A toy's battery case, 63 × 52 mm, needs a lid that opens only with a tool and never sheds its screw; 20,000 a year. Take y from the case's mounting centre and z up to its rim at 21.4. The wall at y = −17.4 has two windows, 8.4 mm wide, at x = ±16, just under the rim, and rises 1.8 mm above it. The case's walls are 1.6 mm thick, and a partition from y = 15.5 to 16.8, notched at the screw, bounds the cells' bay. An M3 insert sits at y = 19.4 with its top at z = 16.8. The screw is M3 × 10 with a 2.2 mm waist over the first 6 mm under its head. Two AA cells lie along x at y = ±7.8, their axes at z = 13.4, and contact plates at x = −29.7 and 26.4 reach z = 19.4. Cells and plates must not lift when the toy is dropped.

Two tabs, each 8 mm wide, slide into the windows, so one screw is enough. The plate is 1.8 mm thick, level with the raised wall.

The screw stays captive through its waist. The lid has a tapped M3 hole, and the threaded end is driven through it once. After that the waist has 6 − 1.8 = 4.2 mm of free travel. The tip reaches 3.6 mm into the insert, so it lets go before the travel ends. A sleeve under the plate, with a pocket 3.5 mm across and 4.6 mm deep, gives the loose thread room to spin.

Two ribs at x = ±16 stop just above the cells, and two more end 0.2 mm above the contact plates, so neither can climb out.

It is moulded in ABS in two halves, parted at the underside. The screw's hole is cored small, then drilled and tapped in a jig, which spares the mould an unscrewing core.

The model, in CadQuery:

```python
"""Battery lid. Two tabs slide into the case's wall at y = -17.4 and one captive screw holds it; its ribs keep cells and contacts down."""

import cadquery as cq

DRAFT = 0.6
BEAM_EDGE = 0.7
RIB = 1.2
FIT = 0.1                       # play; twice this is left above the contact plates
LIP_T = 1
AA_D = 14.3
AA_L = 50.3
AA_Z = 13.4
SADDLE_X = 16
CASE_X, CASE_Y, CASE_Z, CASE_WALL, CASE_R = 31.5, (-17.4, 34.6), (4.4, 21.4), 1.6, 3
PARTITION_Y = (15.5, 16.8)
LID_T, LID_TAB, LID_TAB_Z = 1.8, 8, (CASE_Z[1] - 1.3, CASE_Z[1])
LID_SCREW_Y = 19.4
LID_SCREW_D = 3
LID_POCKET = (3.5, 4.6)
LID_SLEEVE_D = 6
INSERT_Z = CASE_Z[1] - LID_POCKET[1]
LID_SLIDE = CASE_WALL + 0.4
CONTACT_W = 12
CONTACT_T = 0.3
BUTTON = (4, 0.8)
COIL_FITTED = 4.4
BRIDGE_X = CASE_WALL + 2 * FIT - CASE_X         # the backs of the contacts
CONTACT_X = BRIDGE_X + 2 * CONTACT_T + BUTTON[1] + AA_L + COIL_FITTED
CONTACT_Z = AA_Z - CONTACT_W / 2, AA_Z + CONTACT_W / 2


def both(half):
    return -half, half


def level(x, y, z):
    """A workplane centred on (x, y) at z[0], facing z[1]."""
    way = 1 if z[1] > z[0] else -1
    return cq.Workplane(cq.Plane((x, y, z[0]), (1, 0, 0), (0, 0, way)))


def slab(x, y, z, r=0):
    """A prism over the spans x and y, full size at z[0] and narrowing by its draft toward z[1]."""
    outline = cq.Sketch().rect(x[1] - x[0], y[1] - y[0])
    if r:
        outline = outline.vertices().fillet(r)
    return (
        level(sum(x) / 2, sum(y) / 2, z)
        .placeSketch(outline)
        .extrude(abs(z[1] - z[0]), taper=DRAFT)
    )


def post(d, z, angle=DRAFT):
    """A round post or pin on the screw's axis, d across at z[0] and narrowing toward z[1]."""
    return level(0, LID_SCREW_Y, z).circle(d / 2).extrude(abs(z[1] - z[0]), taper=angle)


rim = CASE_Z[1]
edge = CASE_Y[0] + CASE_WALL + 0.3
span = edge + LID_SLIDE, PARTITION_Y[0] - LID_SLIDE - 0.5

part = (
    slab(both(CASE_X), CASE_Y, (rim, rim + LID_T), CASE_R)
    .faces(">Z").edges().fillet(BEAM_EDGE)
    .cut(slab(both(CASE_X + 1), (CASE_Y[0] - 1, edge), (rim + LID_T, rim)))
)
for x in both(SADDLE_X):
    part = part.union(
        slab((x - LID_TAB / 2, x + LID_TAB / 2), (CASE_Y[0] + 0.2, edge + 2.5), LID_TAB_Z[::-1])
    )
    part = part.union(slab((x - RIB / 2, x + RIB / 2), span, (rim, AA_Z + AA_D / 2 + 0.25)))
for x in (BRIDGE_X, BRIDGE_X + LIP_T), (CONTACT_X - LIP_T, CONTACT_X):
    part = part.union(slab(x, span, (rim, CONTACT_Z[1] + 2 * FIT)))

result = (
    part
    .union(post(LID_SLEEVE_D, (rim, INSERT_Z)))
    .cut(post(LID_POCKET[0], (INSERT_Z, rim)))
    .cut(post(LID_SCREW_D, (rim + LID_T, rim), 0))
)
```
